The front half of the case of a 9 g camera that tilts under a drone's nose. Datum: where the tilt axis, x, meets the lens axis, y, which points forward; z is up, and x counts to the left as seen from behind the camera.

The rear half meets it at y = 0, on an outline from x = -13 to 10.1 and 9 mm up and down, with corners of 3 mm radius. Inside lies a camera module, 17 mm wide and 14.5 high, with its front at y = 2. Its 10.8 mm barrel ends at y = 10.5 with an 8 mm lens. A motor's rotor, 14.2 mm across, lies on the axis from x = 10.1 to 13.7. An axle of 4.98 mm ends at x = -11.6. Both halves hold them.

Beyond x = -13.3 stands a fixed finger, whose lower flank runs from y = -6.8, z = -1.4 to y = -8.35, z = -3.25. The case must stop on it when tilted 130° down, against 4 mN m. It may sweep a radius of 16 mm; 500,000 a year.

The case has to place lens, rotor and axle to each other and weigh little. I mould it in PC-ABS with walls of 1.25 mm, parted at the seam. Everything narrows forward from there, so that both mould halves leave it cleanly.

The barrel seats on the inside of the front wall at y = 10.5. The lens opening is 10.4 x 8.6 mm, smaller than the barrel, so the barrel cannot come through. Around it a flared recess protects the lens and leaves 1.1 mm of wall.

The half seats are 14.26 and 5.06 mm across, which leaves a thin film for bonding. They stand in half cups outside the case's sides.

The stop is a rib, 1.3 mm thick at the seam, on the side toward the finger. Its lower face lies 4.3 mm below the axis at y = 5.4, where the finger's flank arrives at 130°. The rib runs back to the seam, so that nothing locks it in the mould. Without draft it would scrape on the steel over its 7.9 mm, so its upper, lower and outer faces each lean by 1°, and it narrows forward to 1.0 mm. The lower one turns about y = 5.4, where the finger bears, and the stop stays at 130°. The motor presses the rib with only about 0.7 N. The front corners stay within about 14.3 mm of the axis.

The part in CadQuery (millimetres):

```python
"""Camera front.

The tilt axis lies at y = -73, z = 35.5. The lens looks toward -y, so y counts backward here."""

import math
import cadquery as cq

DRAFT = 1.0  # degrees, on moulded walls
TILT_Y = -73
EYE_Z = 35.5
TILT_RANGE = (-130, 63)
MOTOR_D = 14.2
STATOR_L = 4
ROTOR_L = 3.6
AIR_GAP = 0.3
CUP_WALL = 1.1
BOND = 0.03
TILT_BACK_X = 18
IDLER_X = (-15.2, -19.3)
BEARING = (5, 8, 2)
AXLE_TO = -11.6
FINGER = [(6.7, 0), (6.8, 1.4), (8.4, 1.73), (8.6, 0), (8.35, -3.25), (6.8, -1.4)]
RIB_X, RIB_W = -14.5, 1.3
CAMERA_FRONT = [(TILT_Y, -13, 10.1, 9, 3), (-78, -12.8, 10, 8.9, 3), (-84.8, -9.7, 9.6, 7.4, 3.6), (-85.5, -9.2, 9.2, 6.9, 3.3)]
CAMERA_WALL, CAMERA_HUB_D, CAMERA_HUB_X = 1.25, 9, -14.9
HOOD_SIZE = (15.8, 11.8)
HOOD_FLOOR_Y = -84.6
LENS_SEAT_Y = -83.5
LENS_OPENING = (10.4, 8.6)


def sin(angle):
    return math.sin(math.radians(angle))


def cos(angle):
    return math.cos(math.radians(angle))


def tan(angle):
    return math.tan(math.radians(angle))


def oblong(y, x0, x1, h, r):
    """A rounded rectangle at y, from x0 to x1 and h to each side of the eye's height."""
    return (
        cq.Workplane("XZ", origin=(0, y, EYE_Z))
        .moveTo(x0 + r, -h)
        .hLineTo(x1 - r)
        .tangentArcPoint((r, r))
        .vLineTo(h - r)
        .tangentArcPoint((-r, r))
        .hLineTo(x0 + r)
        .tangentArcPoint((-r, -r))
        .vLineTo(r - h)
        .tangentArcPoint((r, -r))
        .close()
    )


def ruled(rows):
    return cq.Workplane(obj=cq.Solid.makeLoft([oblong(*row).val() for row in rows], True))


def spun(profile, plane):
    """A profile (radius, height) revolved about the tilt axis."""
    return cq.Workplane(plane).polyline(profile).close().revolve(360, (0, 0, 0), (0, 1, 0))


# local x is the radius, local y the height, toward -x
TILT_PLANE = cq.Plane(origin=(TILT_BACK_X, TILT_Y, EYE_Z), xDir=(0, 1, 0), normal=(0, 0, 1))
IDLER_PLANE = cq.Plane(origin=(IDLER_X[0], TILT_Y, EYE_Z), xDir=(0, 1, 0), normal=(0, 0, 1))
ROTOR_FROM, MOTOR_L = STATOR_L + AIR_GAP, STATOR_L + AIR_GAP + ROTOR_L


def camera_room():
    """The room in the case, as far as the lens seat."""
    first, second, third = CAMERA_FRONT[:3]
    t = (LENS_SEAT_Y - second[0]) / (third[0] - second[0])
    rows = [
        (TILT_Y + 0.1, *first[1:]),
        second,
        (LENS_SEAT_Y, *(a + (b - a) * t for a, b in zip(second[1:], third[1:]))),
    ]
    wall = CAMERA_WALL
    room = ruled([(y, x0 + wall, x1 - wall, h - wall, r - wall) for y, x0, x1, h, r in rows])
    return room.faces("<Y").edges().fillet(CAMERA_WALL / 2)


def camera_seats():
    """For the tilt motor's rotor and for the idler's axle."""
    r = MOTOR_D / 2 + BOND
    rotor = spun([(0, ROTOR_FROM - 1), (r, ROTOR_FROM - 1), (r, MOTOR_L), (2, MOTOR_L + 0.15), (2, MOTOR_L + 2), (0, MOTOR_L + 2)], TILT_PLANE)
    axle = (
        cq.Workplane("YZ", origin=(CAMERA_HUB_X - 1, TILT_Y, EYE_Z))
        .circle(BEARING[0] / 2 + BOND)
        .extrude(AXLE_TO - CAMERA_HUB_X + 2)
    )
    return rotor, axle


def tilt_rib():
    """It runs back to the seam, so that it leaves the mould; one of its faces lies on the finger at the end of the range."""
    angle = TILT_RANGE[0]
    (y0, z0), (y1, z1) = ((y * cos(angle) - z * sin(angle), y * sin(angle) + z * cos(angle)) for y, z in FINGER[:-3:-1])
    # its lower face leans about the finger's corner at y0, so that the draft leaves the stop's angle alone
    low = EYE_Z + z0 + y0 * tan(DRAFT)
    return (
        cq.Workplane("XZ", origin=(RIB_X + 3.5 / 2, TILT_Y, low + RIB_W / 2))
        .rect(3.5, RIB_W)
        .extrude(-y1, taper=DRAFT)
    )


def make_camera_half():
    r = MOTOR_D / 2 + CUP_WALL + BOND
    cup = spun([(0, ROTOR_FROM - 0.3), (r, ROTOR_FROM + 0.3), (r, MOTOR_L + 1.6), (0, MOTOR_L + 1.6)], TILT_PLANE)
    hub_end = IDLER_X[0] - CAMERA_HUB_X
    hub = (
        spun([(0, hub_end - 0.1), (CAMERA_HUB_D / 2, hub_end - 0.5), (CAMERA_HUB_D / 2 + 1.6, -3), (0, -3)], IDLER_PLANE)
        .edges("%CIRCLE")
        .edges("<X")
        .fillet(0.5)
    )
    behind = cq.Workplane("XY", origin=(0, TILT_Y, EYE_Z)).box(40, 20, 30, centered=(True, False, True))
    half = ruled(CAMERA_FRONT).union(cup.cut(behind)).union(hub.cut(behind)).union(tilt_rib())
    rotor, axle = camera_seats()
    return half.cut(camera_room()).cut(rotor).cut(axle)


def lens_hood():
    w, h = HOOD_SIZE
    y = CAMERA_FRONT[-1][0] - 0.1
    lean = (HOOD_FLOOR_Y - y) * tan(18)
    return ruled([(y, -w / 2, w / 2, h / 2, 2.8), (HOOD_FLOOR_Y, -w / 2 + lean, w / 2 - lean, h / 2 - lean, 2.8 - lean)])


lens_opening = oblong(LENS_SEAT_Y + 0.1, -LENS_OPENING[0] / 2, LENS_OPENING[0] / 2, LENS_OPENING[1] / 2, 3.2).extrude(3)

result = make_camera_half().cut(lens_hood()).cut(lens_opening)
```
